A vertical ram slides on a carriage, and its stroke has to end on solid stops. Each of our machines needs nine: three for each ram, one on the carriage and two on the ram itself. I want one piece for all, 54 a year.

The carriage's face and the ram's back are flat steel, parallel, 84 mm apart. A stop on one must pass the other face freely. Rail clamps leave 140 mm of width between them.

The carriage's stop carries a pad at its top and another at its bottom, each up to 80 mm in diameter, with a central M12 stud 35 mm long. The ram's stops hit these pads squarely. The hardest hit is 37 kN, along the ram. Nothing may work loose, because an arm hangs below.

Everything happens in an 84 mm gap, so the lug projects 82 mm and leaves 2 mm to the moving face. Lugs on both sides then overlap almost completely, and the hit runs within 2 mm of the middle of each.

It is a solid block of S235, 80 × 82 × 100 mm, sawn from flat bar and welded on by its 80 × 100 mm face. The 37 kN acts at most 43 mm from that face: 1.6 kN·m over 133,000 mm³ is 12 MPa at the root. The weld holds only at the edges, and it must stay off the two ends: an 80 mm pad reaches within 1 mm of the carriage's face and would sit on it. So each lug gets a fillet with a 5 mm throat along its two 100 mm sides alone. There 1.6 kN·m over 2 × 5 × 100² / 6 = 16,700 mm³ is 96 MPa, and with 37 MPa of shear 103 MPa, about half of what such a weld bears in S235. The width of 80 mm backs the whole pad and leaves 30 mm to the clamp on each side.

The height comes from the studs. Each end has an M12 thread 40 mm deep, drilled to 45 mm. In 100 mm the two holes stay about 9 mm apart, so neither stud can push against the other. Both go in with thread locker, so that the hits don't shake them loose.

Lugs on the ram don't need the threads, but keeping them leaves one part and one drill jig.

The part in FreeCAD (millimetres):

```python
"""Stop lug."""

import FreeCAD as App
import Part
from FreeCAD import Vector

PITCH = {3: 0.5, 4: 0.7, 5: 0.8, 6: 1, 8: 1.25, 10: 1.5, 12: 1.75, 16: 2, 18: 1, 20: 2.5, 24: 3}  # coarse pitches, but for M18 x 1
BUFFER_TAP = 40
LUG = (80, 82, 100)
Z = Vector(0, 0, 1)


def tapped(shape, spot, d, depth, down):
    """Blind tapped holes, drilled three pitches deeper than the thread."""
    thread = Part.makeCylinder(d / 2, depth, spot, down)
    drill = Part.makeCylinder(round(d - PITCH[d], 1) / 2, depth + 3 * PITCH[d], spot, down)
    return shape.cut(thread).cut(drill)


part = Part.makeBox(*LUG, Vector(-LUG[0] / 2, -LUG[1] / 2, 0))
for face, down in ((Vector(0, 0, LUG[2]), -Z), (Vector(0, 0, 0), Z)):
    part = tapped(part, face, 12, BUFFER_TAP, down)

result = part
Part.show(result)
```
